At the front of a robot's wrist, a spindle runs in a ball bearing of 35 mm outside diameter whose outer ring lies 8 mm deep in the end of a round neck, and this part holds that ring in place and carries a 22 × 28 × 4 mm lip seal that keeps the wrist's grease in. From the neck's end the bore is threaded M36×1 to a depth of 9.5 mm; a 22 mm hub turns through the middle, and the tool flange on it turns 1 mm in front of the neck. Gear thrust pushes the bearing outward with about 0.3 kN at the peak, and production is 1,000 a year.

Clamping the bearing and holding the seal are joined in one threaded ring, because there are only 8 mm of depth for both. It is C45, turned, threaded and parted off in one chucking, so thread, seal seat and clamping face run true to each other.

The ring is 8 mm high and ends flush with the neck, clear of the turning flange. The thread takes the inner 5.5 mm, ample for 0.3 kN; the last 2.5 mm are reduced to 34.4 mm.

Its inner end is bored to 30 mm for 1 mm, so it presses on the bearing's outer ring only. Next comes the 28 mm seat for the seal, 4 mm deep, and then a lip with a 24 mm hole that backs the seal and clears the hub by 1 mm. Nothing may stand proud, so it is tightened with a pin wrench in four blind 2.5 mm holes.

The part in CadQuery (millimetres):

```python
"""Neck ring. z runs outward along the spindle from the wrist's centre: the ring's inner end lies at 63, the neck's end at 71."""

import math
import cadquery as cq

DRILL_POINT = 140
NECK_END = 71

NECK_RING_Z = 63
NECK_THREAD = (36, 1, NECK_RING_Z, NECK_END - 2.5)
NECK_RING = [
    (NECK_THREAD[0] / 2 - 0.5, NECK_RING_Z),
    (NECK_THREAD[0] / 2, NECK_RING_Z + 0.5),
    (18, NECK_THREAD[3]),
    (17.2, NECK_THREAD[3]),
    (17.2, NECK_END),
    (12, NECK_END),
    (12, NECK_RING_Z + 5),
    (14, NECK_RING_Z + 5),
    (14, NECK_RING_Z + 1.3),
    (14.3, NECK_RING_Z + 1),
    (15, NECK_RING_Z + 1),
    (15, NECK_RING_Z + 0.3),
    (15.3, NECK_RING_Z),
]  # (radius, z) corners

d, depth = 2.5, 1.7
point = d / 2 / math.tan(math.radians(DRILL_POINT / 2))
cutter = (
    cq.Workplane("XZ")
    .polyline([(0, 0), (d / 2, 0), (d / 2, -depth), (0, -depth - point)])
    .close()
    .revolve(360, (0, 0, 0), (0, 1, 0))
    .val()
)
NECK_RING_HOLES = (
    cq.Workplane("XY", origin=(0, 0, NECK_END))
    .polarArray(29.5 / 2, 0, 360, 4)
    .eachpoint(lambda place: cutter.moved(place), useLocalCoordinates=True)
)  # for a pin wrench

nut = (
    cq.Workplane("XZ")
    .polyline(NECK_RING)
    .close()
    .revolve(360, (0, 0, 0), (0, 1, 0))
    .cut(NECK_RING_HOLES)
)

result = nut
```
